- A ball screw passes through a moving aluminium carriage. This part narrows the opening around the screw where it leaves the carriage, to keep dust and chips from the ball nut inside.
- Seat: a bore 15 mm across and 3 mm deep in the carriage's end face, with a 14 mm passage behind it.
- Screw: 10 mm outside diameter, with two ball tracks about 2 mm wide and 1 mm deep wound along it, on the same axis, up to 2,000 rpm while it slides through at 333 mm/s. It must not be scratched or braked.
- No load other than its own hold in the seat; nothing may stand out of the end face, since bumpers and a bearing retainer come close.
- Dry, lightly dusty, 10 to 40 °C.
- 500 a year.

Nothing loads this ring, but the screw may brush it, so it is acetal, which slides on steel without grease and won't mark the ball tracks. Turning from rod suits a plain ring at 500 a year; a mould would not pay.

The outside is 15.08 mm, so it presses into the 15 mm bore and needs no screw or glue. A 0.3 mm chamfer on the leading edge starts it straight. Its 3 mm length fills the seat and ends flush with the carriage.

The bore is 10.4 mm, 0.2 mm clear of the screw's outside diameter all round before pressing. The press closes it by less than 0.1 mm on diameter, so it still runs free. It is a gap seal and stops coarse chips only, not fine dust. The two ball tracks run through under it, and each leaves an opening about 2 mm wide and 1.1 mm deep. Chips thinner than about 1 mm get through there and reach the nut's own wiper, so the ring alone does not keep them from the nut. Where such chips fall, the host machine must cover the screw.

CAD program (CadQuery, mm):

```python
"""Dust ring. The chamfered face on z = 0 goes in first, to the floor of the seat; z points out of the carriage."""

import cadquery as cq

LEAD_IN = 0.3  # chamfer on the leading edge
DUST_RING_D = 15  # the seat in the carriage
DUST_RING_L = 3
DUST_RING_FIT = 0.08  # tight in the carriage
NUT_BORE = 10.4

ring = (
    cq.Workplane("XY")
    .circle((DUST_RING_D + DUST_RING_FIT) / 2)
    .extrude(DUST_RING_L)
    .faces("<Z")
    .edges()
    .chamfer(LEAD_IN)
    .faces(">Z")
    .workplane()
    .hole(NUT_BORE)
)

result = ring
```
